A small LCD has to be lit evenly from behind by a single LED, which shines into the middle of one short end of this part. The part lies in a pocket between the LCD and a circuit board. The pocket is 42.4 mm long and 15.9 mm wide, and 1.3 mm of height is left once a white reflecting film below and a frosted film above, each 0.1 mm thick, are in. The visible area of the display is 37.2 x 11.8 mm. There is no load beyond light handling, and the scale is used dry and indoors. The quantity is 300,000 a year.

Light that enters at one end would run straight through a plain sheet, so the back needs features that turn it upward. The guide is clear acrylic, 42 x 15.5 x 1.2 mm, moulded in a polished tool whose core forms 40 V-grooves across the back. Each is 0.12 mm deep with 90 degree flanks.

Even spacing would leave the far end dim, because every groove takes its share of what is left. The grooves therefore close up from 1.8 mm apart near the LED to 0.5 mm at the far end. The spacing is set for them to turn three quarters of the light in all; how even it looks has to be tested. The frosted film blurs the single lines, and the white film returns what escapes downward. The corners are rounded by 0.5 mm.

CAD program (CadQuery, mm):

```python
"""Light guide. Lit from its -x end. V-grooves in its back turn the light upward, and stand closer as it fades"""

import cadquery as cq

LCD_L = 42
LCD_W = 18
LCD_STEP = 2.5
GUIDE_T = 1.2
GROOVES, GROOVE_H, GROOVE_YIELD = 40, 0.12, 0.75  # together they turn this share of the light

shares = [(1 - (1 - GROOVE_YIELD) ** (n / (GROOVES + 1))) / GROOVE_YIELD for n in range(1, GROOVES + 1)]
grooves = (
    cq.Workplane("XZ")
    .pushPoints([((LCD_L - 1) * (share - 0.5), 0) for share in shares])
    .polygon(4, 2 * GROOVE_H)
    .extrude(LCD_W, both=True)
)
guide = (
    cq.Workplane("XY")
    .box(LCD_L, LCD_W - LCD_STEP, GUIDE_T, centered=(True, True, False))
    .edges("|Z")
    .fillet(0.5)
    .cut(grooves)
)

result = guide
```
